- Front half of a belt-worn dock: it closes over the main board, carries a sliding battery and presents the controls.
- Datum: the belt's outer face, at the dock's centre; x sideways, y up, z outward.
- Base: rim at z = 7, 154 × 63 mm, with a lower part 108 mm wide down to y = -56. Its lip stands 1.2 mm up. Its four screw posts, for 2.9 mm tapping screws, end at z = 3.5, at x = ±52, y = -25 and 23.
- Board: mated plugs reach z = 14.0.
- Battery: back at z = 16.8, front at 41.8, underside at y = -31.5. It slides in from above between two side guides, at x = ±68 to ±77. Each guide takes two 2.2 mm tapping screws, at x = ±72.5, y = -12 and 18.
- Battery plug: 20 mm wide at x = 19, from z = 14.7 to 24.1 up to y = -31.8. Above that only a foot, from z = 14.7 to 16.5, runs on behind the battery to y = -25.7, and the blades stand up into the battery's underside.
- Latch: a barb 7 mm wide passes outward just above y = -28.6. Its button is 26 × 15 mm, at y = -45.
- Two 12 mm panel switches, 21 mm deep behind the panel, at x = ±36, y = -44.
- Beside lithium cells; sweat, wiping, knocks. 300 a year. The mould has no slides.

Next to cells and live wiring I choose flame-retardant PC-ABS, moulded with 1.8 mm walls and 1° of draft.

Two heights settle the shape. Behind the battery the face lies at z = 16.5, which leaves 0.3 mm to the battery and 0.7 mm over the plugs. Below it a ledge steps out to z = 38.5. That gives the switches their 21 mm, leaves 17.5 mm from there to the belt's face for the base and the wires, and stays behind the battery's front. The ledge's top also carries the battery's weight.

All openings face the mould's travel: two 12.2 mm switch holes, a button window with 0.3 mm all round, and a slot for the barb. The plug's window runs from the face into the foot of the ledge's top wall, where core and cavity close on each other. Steel that slides shut wants 3°; at the 0.6° that serves a boss it galls, and the part flashes. So all the window's sides lean by 3°, which takes the gap on each side of the plug from 0.1 mm at the window's top to 0.5 mm at the face.

A rebate inside the rim laps over the base's lip. Four bosses reach back to the base and take tapping screws from the belt side, so none shows in front. Four more holes take screws into the side guides from behind.

The part in CadQuery (millimetres):

```python
"""Dock cover."""

from math import radians, tan
import cadquery as cq

WALL, DRAFT, LAP = 1.8, 1, 1.2
SHUT_DRAFT = 3  # of the plug window's sides, on which core and cavity slide shut
SMALL_CLEAR = 2.5
LARGE_PILOT = 2.4
LARGE_BOSS = 6.2
DOCK_HALF = 77
DOCK_H = 63
DOCK_SEAM = 7
DOCK_FACE = 16.5
LEDGE_HALF, LEDGE_TOP, LEDGE_BOTTOM, LEDGE_FACE = 54, -31.3, -56, 38.5
DOCK_SCREWS, DOCK_MEET = [(x, y) for x in (-52, 52) for y in (-25, 23)], 3.5
CHEEK_Y = 3
CHEEK_SCREW_X = 72.5
CHEEK_SCREW_Y = 15
BUTTON_W = 26
BUTTON_H = 15
BUTTON_Y = -45
CATCH_Y = -28.6
CATCH_L = 4.3
BARB_W = 7
STOP_BUTTON, POWER_BUTTON, SWITCH_D = (-36, -44), (36, -44), 12
CONTACT_X = 19
CONTACT_W = 20
BLADE_L = 5.5
PACK_H = 63
PACK_SEAM = 23.5


def oblong(x, y, z, length, height, r):
    outline = cq.Sketch().rect(length, height).vertices().fillet(r)
    return cq.Workplane("XY", origin=(x, y, z)).placeSketch(outline)


def bosses(spots, d, tip, root):
    """Drafted: d across at the tip, wider at the root."""
    return cq.Workplane("XY", origin=(0, 0, tip)).pushPoints(spots).circle(d / 2).extrude(root - tip, taper=-0.6)


def pilots(spots, d, mouth, end):
    """Cored holes for tapping screws, d across at half their depth."""
    more = (end - mouth) * tan(radians(0.55))
    return cq.Workplane("XY", origin=(0, 0, mouth)).pushPoints(spots).circle((d + more) / 2).extrude(end - mouth, taper=0.55)


def holes(spots, d, z0, z1):
    return cq.Workplane("XY", origin=(0, 0, z0)).pushPoints(spots).circle(d / 2).extrude(z1 - z0)


def dock_outline(inset, z):
    half, top, ledge, bottom = DOCK_HALF - inset, DOCK_H / 2 - inset, LEDGE_HALF - inset, LEDGE_BOTTOM + inset
    r, inner = 9 - inset, 3 + inset
    return (
        cq.Workplane("XY", origin=(0, 0, z))
        .moveTo(-ledge + r, bottom)
        .lineTo(ledge - r, bottom)
        .tangentArcPoint((r, r))
        .lineTo(ledge, -top - inner)
        .tangentArcPoint((inner, inner))
        .lineTo(half - r, -top)
        .tangentArcPoint((r, r))
        .lineTo(half, top - r)
        .tangentArcPoint((-r, r))
        .lineTo(-half + r, top)
        .tangentArcPoint((-r, -r))
        .lineTo(-half, -top + r)
        .tangentArcPoint((r, -r))
        .lineTo(-ledge - inner, -top)
        .tangentArcPoint((inner, -inner))
        .lineTo(-ledge, bottom + r)
        .tangentArcPoint((r, -r))
        .close()
    )


def pan(outline, rim, floor, edge):
    """A drafted body from its rim to a floor with a rounded edge."""
    return outline.extrude(floor - rim, taper=DRAFT).faces(">Z").edges().fillet(edge)


def dock_cover_body(depth):
    ledge = oblong(
        0,
        (LEDGE_TOP + LEDGE_BOTTOM + 0.4) / 2,
        DOCK_SEAM,
        2 * (LEDGE_HALF - 0.4 - depth),
        LEDGE_TOP - LEDGE_BOTTOM - 0.4 - 2 * depth,
        9 - depth,
    )
    return pan(dock_outline(depth, DOCK_SEAM), DOCK_SEAM, DOCK_FACE - depth, 2.5 - depth).union(
        pan(ledge, DOCK_SEAM, LEDGE_FACE - depth, 3.5 - depth)
    )


CHEEK_SCREWS = [(way * CHEEK_SCREW_X, CHEEK_Y + k * CHEEK_SCREW_Y) for way in (1, -1) for k in (1, -1)]


def ledge_window():
    """Where the blades stand out of the ledge; the plug's body fills it."""
    y0, y1 = LEDGE_TOP - 4, BLADE_L - PACK_H / 2 + 0.4
    tip, root = PACK_SEAM + 0.7, DOCK_SEAM + 3
    width, height = CONTACT_W + 0.2, y1 - y0
    more = (tip - root) * tan(radians(SHUT_DRAFT))
    return (
        cq.Workplane("XY", origin=(CONTACT_X, (y0 + y1) / 2, root))
        .rect(width + 2 * more, height + 2 * more)
        .workplane(offset=tip - root)
        .rect(width, height)
        .loft(ruled=True)
    )


def catch_outline(z):
    return oblong(0, CATCH_Y + CATCH_L / 2, z, BARB_W + 1.2, CATCH_L, 0.3)


result = (
    dock_cover_body(0)
    .cut(dock_cover_body(WALL))
    .cut(dock_outline(WALL / 2 + 0.04, DOCK_SEAM - 1).extrude(LAP + 1.2))
    .union(bosses(DOCK_SCREWS, LARGE_BOSS, DOCK_MEET, DOCK_FACE - 1))
    .cut(pilots(DOCK_SCREWS, LARGE_PILOT, DOCK_MEET, DOCK_FACE - 1.6))
    .cut(holes(CHEEK_SCREWS, SMALL_CLEAR, DOCK_FACE - WALL - 0.5, DOCK_FACE))
    .cut(holes([STOP_BUTTON, POWER_BUTTON], SWITCH_D + 0.2, LEDGE_FACE - WALL - 1, LEDGE_FACE))
    .cut(oblong(0, BUTTON_Y, LEDGE_FACE - WALL - 1, BUTTON_W + 0.6, BUTTON_H + 0.6, 4.3).extrude(WALL + 1))
    .cut(catch_outline(DOCK_FACE - WALL - 0.5).extrude(WALL + 0.5))
    .cut(ledge_window())
)
```
